- Rises out of a tug's deck into a cart's hitch and passes on the whole towing force.
- Datum: deck top, z 0, on the pin's axis.
- Hitch plate: z 27 to 47, bored for a 30 mm pin.
- Guide: plain bearing, 30 mm bore, z −64 to 0.
- Lowered, the pin may not stand above the deck. Stroke 60 mm.
- A lift plate, 8 mm thick, moves it from below; the plate's top is at z −68 when raised. Its hole is 18.2 mm with a flat 7.6 mm from the axis, so that the pin cannot turn.
- Load: 1,270 N sideways in an emergency stop.
- The pin slides at every pick-up, in floor dust.
- Quantity: 240 a year.

Bending is worst with the load at the hitch plate's top edge: 1,270 N × 47 mm / 2,632 mm³ = 23 MPa. Strength is ample, so wear decides the material. The pin is turned from 16MnCr5, case-hardened, ground to 29.93 mm and hard-chromed, which adds 0.02 mm and leaves 0.05 mm of clearance in the guide.

The body is 128 mm long: 68 mm from the raised lift plate to the deck and 60 mm above it. It passes the hitch plate by 13 mm, ends flush with the deck when lowered, and fills the guide's 64 mm in both positions. A 1.5 mm chamfer helps it find the hole.

Below the shoulder, a 17.95 mm spigot with a milled flat enters the lift plate. A groove for a 12 mm E-clip starts 8.3 mm down, so the plate is held with 0.3 mm of play and the pin can align itself to the guide.

The model, in build123d:

```python
"""Tow pin, upright. Its z 0 is the shoulder that rests on the lift plate, 68 mm below the deck top when raised; DECK_Z and LIFT_Z are heights above the floor."""

from functools import cache
from math import hypot
from build123d import *

CLIP, CLIP_PLAY = (12, 23, 1.3), 0.3  # E-clip DIN 6799 12: groove, outside, thickness
DECK_Z = 283
PIN_D, PIN_STROKE = 30, 60
GUIDE_L = 64
BUFFER_T = 4
LIFT_T = 8
LIFT_Z = DECK_Z - GUIDE_L - BUFFER_T
PIN_SPIGOT_D, PIN_SPIGOT_L, PIN_FLAT = 18, 13, 7.5
PIN_GROOVE = (CLIP[0], -LIFT_T - CLIP_PLAY - CLIP[2] - 0.05, -LIFT_T - CLIP_PLAY)
PIN_L = DECK_Z + PIN_STROKE - LIFT_Z
TOW_PIN = ([(PIN_SPIGOT_D - 0.05, -PIN_SPIGOT_L, 1), (PIN_SPIGOT_D - 0.05, 0), (PIN_D - 0.07, 0, 1), (PIN_D - 0.07, PIN_L, 1.5)], [])  # as ground; the chrome adds 0.02
CUT = Mode.SUBTRACT


def outline(points):
    """A polygon; a third number rounds that corner."""
    area = sum(a[0] * b[1] - b[0] * a[1] for a, b in zip(points, points[1:] + points[:1]))
    with BuildSketch() as sketch:
        Polygon(*[p[:2] for p in (points if area > 0 else points[::-1])], align=None)
        for x, y, r in (p for p in points if len(p) > 2):
            fillet(sketch.vertices().sort_by_distance((x, y, 0))[0], r)
    return sketch.sketch


def broken(points):
    """A closed list of (r, z, chamfer) with its chamfers drawn in."""
    out = []
    for before, (r, z, *c), after in zip(points[-1:] + points[:-1], points, points[1:] + points[:1]):
        for other in (before, after) if c else ():
            run = hypot(other[0] - r, other[1] - z)
            out.append((r + (other[0] - r) * c[0] / run, z + (other[1] - z) * c[0] / run))
        out += [] if c else [(r, z)]
    return out


def half_section(rows):
    outside, bore = ([(d / 2, *rest) for d, *rest in part] for part in rows)
    top = [] if bore and bore[-1][0] else [(0, outside[-1][1])]
    return broken(outside + top + (bore[::-1] or [(0, outside[0][1])]))


def section(rows):
    """The sketch that a turned piece is revolved from."""
    return Plane.XZ * outline(half_section(rows))


def groove(d, z0, z1):
    return Plane.XZ * outline([(d / 2, z0), (d, z0), (d, z1), (d / 2, z1)])


@cache
def make_tow_pin():
    with BuildPart() as pin:
        revolve(section(TOW_PIN), Axis.Z)
        revolve(groove(*PIN_GROOVE), Axis.Z, mode=CUT)
        with Locations((PIN_FLAT, 0, 0)):
            Box(PIN_D, PIN_D, PIN_SPIGOT_L, align=(Align.MIN, Align.CENTER, Align.MAX), mode=CUT)
    return pin.part


result = make_tow_pin()
```
